- Supports one end of a shelf on an upright column.
- Datum: the column's flat face, and the underside of the shelf.
- Column: M4 threads 10 mm below the shelf's underside, at 46 and 57 mm either side of the middle.
- Shelf: 2 mm steel, ending 1 mm from the column. Its underside is flat from 5 mm off the column onward.
- The shelf holds 20 kg and weighs 3.4 kg, so 115 N comes on each end; allow three times that for door thresholds.
- Below the lowest shelf there are 26 mm down to a cover.
- In sight, beside food and dishes, and wiped daily.
- 8,000 a year.

This is a plain angle, laser cut from 2 mm DC01 and folded once. The ledge reaches 24 mm from the column, so the shelf's flat underside bears on about 19 mm of it.

The worst case is the whole 345 N at the ledge's tip. Over a width of 138 mm that bends the fold with 345 x 22 / 92 = 83 MPa, about 60% of what the steel stands. The upright leg is 20 mm high, with its screws halfway. They hold the ledge's moment with 345 x 24 / 10 = 828 N, or 207 N each. Across their holes the leg keeps 120 mm of its width and bends with 345 x 23 / 80 = 99 MPa, about 70% of the steel's 140 MPa. Under the lowest shelf this leg leaves 6 mm to the cover.

The holes are 4.5 mm, so the bracket can be levelled before tightening. The free corners are rounded to 5 mm for the hands that clean there, and the part is powder coated white.

CAD program (FreeCAD, mm):

```python
"""Tray bracket. The angle that a shelf rests on. The column's face is y = 0, with the column toward +y; the shelf's underside is z = 0."""

import math

import FreeCAD as App
import Part
from FreeCAD import Vector

CLEAR = {3: 3.4, 4: 4.5, 5: 5.5, 6: 6.6, 8: 9}  # clearance holes of metric screws
TRAY_T = 2
TRAY_BEND = 1.6
TRAY_SCREW_X = (-57, -46, 46, 57)
TRAY_SCREW_DOWN = -10
LEDGE_W, LEDGE_H, LEDGE_REACH = 138, 20, 24


def folded(reach, height, t, radius, x):
    """The section of folded sheet: the metal lies below z = 0 and behind y = 0, and the corner is bent to the inner radius."""
    outer = radius + t
    mid = math.sqrt(0.5)

    def at(y, z):
        return Vector(x, y, z)

    def bend(r):
        return at(-outer + r * mid, -outer + r * mid)

    edges = [
        Part.LineSegment(at(-reach, 0), at(-outer, 0)),
        Part.Arc(at(-outer, 0), bend(outer), at(0, -outer)),
        Part.LineSegment(at(0, -outer), at(0, -height)),
        Part.LineSegment(at(0, -height), at(-t, -height)),
        Part.LineSegment(at(-t, -height), at(-t, -outer)),
        Part.Arc(at(-t, -outer), bend(radius), at(-outer, -t)),
        Part.LineSegment(at(-outer, -t), at(-reach, -t)),
        Part.LineSegment(at(-reach, -t), at(-reach, 0)),
    ]
    return Part.Face(Part.Wire([e.toShape() for e in edges]))


section = folded(LEDGE_REACH, LEDGE_H, TRAY_T, TRAY_BEND, -LEDGE_W / 2)
bracket = section.extrude(Vector(LEDGE_W, 0, 0))

corners = [
    e for e in bracket.Edges
    if abs(e.CenterOfMass.x) > LEDGE_W / 2 - 0.01
    and (e.CenterOfMass.z < -LEDGE_H + 0.01 or e.CenterOfMass.y < -LEDGE_REACH + 0.01)
]
bracket = bracket.makeFillet(5, corners)

holes = [
    Part.makeCylinder(CLEAR[4] / 2, TRAY_T + 2, Vector(x, 1, TRAY_SCREW_DOWN), Vector(0, -1, 0))
    for x in TRAY_SCREW_X
]
bracket = bracket.cut(holes)

result = bracket
Part.show(result)
```
